The valve of a suction pool cleaner is tensioned by a nut that draws a tube upward; this cap is what the nut pushes against, and it must also keep the setting against constant pulsing. Heights are from its lower face. It drops into a 52 mm bore, 14 mm deep, with four windows, 5 mm wide and 4.5 mm either side of centre on two sides, whose upper edges are at 9.3 mm. Through it slides the tube, with a 34.4 mm thread, four keys 2 mm wide that reach 37 mm across, and a 37.2 mm shoulder that must stop below. The nut, 39 mm across, turns on the top face; twelve round ribs on it reach a 21 mm radius from 29 mm up. Its pull is about 22 N. Suction must pass through the cap. The need is 60,000 a year, for use in pool water.

Two rings joined by four spokes answer this. The inner one, 35 mm in bore and 41 mm outside, lets the thread through, stops the shoulder and carries the nut. The outer one, 51.8 mm, sits in the bore. About 350 mm² stays open between them for the suction. Four keyways, 2.4 mm wide, guide the tube and keep it from turning.

On the spokes stand four pawls, 20 mm high and 2.2 mm thick, with inner faces at a 20.3 mm radius. Their draft takes these faces out to 20.46 mm at 15 mm up, where each nut rib bends them out by 0.54 mm, about 0.8% strain, which ABS can repeat. They click every 30°.

Four barbs, 0.7 mm high, snap into the windows with 0.3 mm of play, so no screws are needed. Their catch faces all lie at 9 mm. The injection mould parts there, and needs no slides.

The model, in build123d:

```python
"""Cartridge cap."""

import math
from build123d import *

DRAFT = 1
SLOPE = math.tan(math.radians(DRAFT))
LAND_D = 69.4
CAP_L, CAP_D, CAP_CATCH = 14, 51.8, 9
CAP_BARB, CAP_BARB_Y, CAP_HUB_D = 0.7, 4.5, 41
THREAD_D = 34.4
THREAD_PLAY = 0.3
NUT_BORE = THREAD_D + 2 * THREAD_PLAY
PAWLS, PAWL_R, PAWL_T, PAWL_W, PAWL_L = 4, 20.3, 2.2, 7, 20  # they click over the nut's ribs, so that the pulse can't shake it loose
PIPE_SHOULDER_D = 37.2
PIPE_KEYS = 4
PIPE_KEY_W = 2


def outline(points, plane=Plane.XZ, corners=()):
    """A closed outline; corners lists (index, radius) of those that are rounded. On XZ it is a section to revolve."""
    with BuildSketch() as flat:
        with BuildLine():
            Polyline(points, close=True)
        make_face()
        for index, radius in corners:
            fillet(flat.vertices().sort_by_distance((*points[index], 0))[0], radius)
    return plane * flat.face()


outer, hub, bore, fall = CAP_D / 2, CAP_HUB_D / 2, NUT_BORE / 2, CAP_CATCH * SLOPE
with BuildPart() as barbs:
    revolve(outline([(outer - 1, 4.5), (outer - 0.2, 4.5), (outer + CAP_BARB, CAP_CATCH - 0.8), (outer + CAP_BARB, CAP_CATCH), (outer - 1, CAP_CATCH)]), Axis.Z)
    with Locations([(0, y, CAP_CATCH) for y in (CAP_BARB_Y, -CAP_BARB_Y)]):
        Box(LAND_D, 4.4, CAP_L, mode=Mode.INTERSECT)
with BuildPart() as cap:
    revolve(outline([(outer - 2, 0), (outer - 0.4, 0), (outer - fall, 0.5), (outer, CAP_CATCH), (outer - 0.1, CAP_L), (outer - 2.1, CAP_L), (outer - 2.2, CAP_CATCH)]), Axis.Z)
    revolve(outline([(bore + 0.4, 0), (hub - 0.2, 0), (hub, CAP_CATCH), (hub - 0.1, CAP_L), (bore + 0.1, CAP_L), (bore, CAP_CATCH), (bore + 0.1, 0.5)]), Axis.Z)
    with BuildSketch(Plane.XY.offset(CAP_CATCH)):
        with PolarLocations(bore, PIPE_KEYS):
            Rectangle(PIPE_SHOULDER_D - NUT_BORE + 0.6, PIPE_KEY_W + 0.4)
    extrude(amount=CAP_CATCH, both=True, taper=-DRAFT, mode=Mode.SUBTRACT)
    with BuildSketch(Plane.XY.offset(CAP_CATCH)):  # the suction passes between the spokes
        with PolarLocations((outer + hub) / 2 - 1, PAWLS, 180 / PAWLS):
            Rectangle(outer - hub, PAWL_W + 0.6)
    extrude(amount=CAP_L - CAP_CATCH, taper=DRAFT)
    with BuildSketch(Plane.XY.offset(CAP_L)):
        with PolarLocations(PAWL_R + PAWL_T / 2, PAWLS, 180 / PAWLS):
            SlotOverall(PAWL_W, PAWL_T, rotation=90)
    extrude(amount=PAWL_L, taper=DRAFT * 0.6)
    revolve(outline([(PAWL_R, CAP_L + PAWL_L - 2), (PAWL_R + 0.9, CAP_L + PAWL_L), (PAWL_R - 1, CAP_L + PAWL_L)]), Axis.Z, mode=Mode.SUBTRACT)
    add(barbs.part)

result = cap.part
```
